Please design the moving clamp for a 25 A wire terminal. An M3.5 × 0.6 screw, tightened to 1 N m, stands on the front of a copper bar 4 mm wide and 1.5 mm thick. It draws your part forward, so that a wire of 1.5 to 10 mm² (1.4 to 4.2 mm across) is pressed against the bar's back.

From the screw's axis, the pocket is 3.3 mm to each side and 3.2 mm to each end. In front of the bar there is 5.5 mm free towards the contacts. Towards the wire entry, a groove 4.4 mm wide runs out to 4.7 mm.

The entry reaches 4.45 mm behind the bar's back face, and the case floor lies 7.75 mm behind it. The screw head's underside is 8.3 mm in front of the bar. With the clamp raised, no wire may slip in behind it. Eight per contactor, 2.4 million a year.

The pocket allows 6.6 mm of width and the largest wire needs 4.2 mm. Strip 1 mm thick gives a cage 6.4 mm wide outside and 4.4 mm inside. It opens 4.5 mm behind the bar.

One lap of this strip would hold fewer than two turns of thread. So the ends overlap in front of the bar, and a tab from the inner lap folds over the outer one. The tab locks the fold and adds a third lap, for 3 mm of thread. Steel strip suits the stamping, folding and tapping; case hardening afterwards protects the thread.

At 1 N m the screw pulls with about 1 / (0.2 × 0.0035) = 1,430 N. A thin wire puts this on the middle of the floor, which needs a test.

A guard 3.2 mm wide hangs from the floor on the entry side. With the cage fully raised, its floor 0.1 mm from the bar, where the screw's thread ends, it leaves 1.25 mm of the entry open below it, too little for a 1.4 mm wire by 0.15 mm.

The model, in build123d:

```python
"""Terminal cage. The origin is on the screw's axis, in the middle of the bar's thickness; Z points forward, Y to the wire entry."""

from build123d import *

DRAFT = 0.5
STRIP = 1.5
CAGE_W = 6.4
CAGE_T = 1
CAGE_R = 0.5
CAGE_LAP = 0.1
TAB_NECK = 3
TAB_LEAD = 0.2
TAB_W = 5.4
GUARD_W, GUARD_LEAD, GUARD_L = 3.2, 0.1, 2.6
MAIN_CAGE = (3.5, 0.6, 6, 4.5, STRIP)
MIDDLE = [(0, 0)]
CUT = Mode.SUBTRACT


def planes(places, z0, z1):
    return [Plane((x, y, z0), x_dir=(1, 0, 0), z_dir=(0, 0, z1 - z0)) for x, y in places]


def block(places, w, h, z0, z1, mode=Mode.ADD, r=0, draft=DRAFT):
    """A pad or pocket, w x h at z0, that narrows by the draft toward z1."""
    with BuildSketch(*planes(places, z0, z1)) as outline:
        RectangleRounded(w, h, r) if r else Rectangle(w, h)
    extrude(outline.sketch, abs(z1 - z0), taper=draft, mode=mode)


def peg(places, d, z0, z1, mode=Mode.ADD, draft=0):
    """A round boss or hole, d across at z0."""
    with BuildSketch(*planes(places, z0, z1)) as outline:
        Circle(d / 2)
    extrude(outline.sketch, abs(z1 - z0), taper=draft, mode=mode)


def folded(plane, corners, t, radii, width):
    """Strip along a middle line, with an inside radius for each bend."""
    with BuildSketch(plane) as section:
        with BuildLine():
            FilletPolyline(*corners, radius=[r + t / 2 for r in radii])
        trace(line_width=t)
    extrude(section.sketch, width / 2, both=True)


def cage_line(size):
    """The middle of the strip, about the middle of the bar; its two ends overlap."""
    *_, room, tongue = size
    side, back, lap = (CAGE_W - CAGE_T) / 2, -tongue / 2 - room - CAGE_T / 2, tongue / 2 + CAGE_LAP + CAGE_T / 2
    return [(side - 0.75, lap), (-side, lap), (-side, back), (side, back), (side, lap + CAGE_T + CAGE_LAP), (-side, lap + CAGE_T + CAGE_LAP)]


size = MAIN_CAGE
guard = GUARD_L

d, _, length, _, _ = size
line, hem = cage_line(size), CAGE_T / 2 + CAGE_LAP
outer, floor, apron = line[-1][1], line[2][1], length / 2 + GUARD_LEAD + CAGE_R + CAGE_T / 2
with BuildPart() as cage:
    folded(Plane.XZ, line, CAGE_T, [CAGE_R] * 4, length)
    if guard:  # it rises with the floor, and shuts the way behind the cage
        folded(Plane.YZ, [(0, floor), (apron, floor), (apron, floor - guard)], CAGE_T, [CAGE_R], GUARD_W)
    with BuildSketch(Plane.YZ), Locations((-length / 2, outer)):  # a tab of the inner lap locks the outer one, and is the thread's third lap
        SlotCenterToCenter(2 * TAB_LEAD, 2 * (hem + CAGE_T))
        SlotCenterToCenter(2 * TAB_LEAD, 2 * hem, mode=CUT)
        Rectangle(length, length, align=(Align.MIN, Align.CENTER), mode=CUT)
    extrude(amount=TAB_NECK / 2, both=True)
    block(MIDDLE, TAB_W, length, outer + hem, outer + hem + CAGE_T, draft=0)
    peg(MIDDLE, d, 0, 5, CUT)

result = cage.part
```
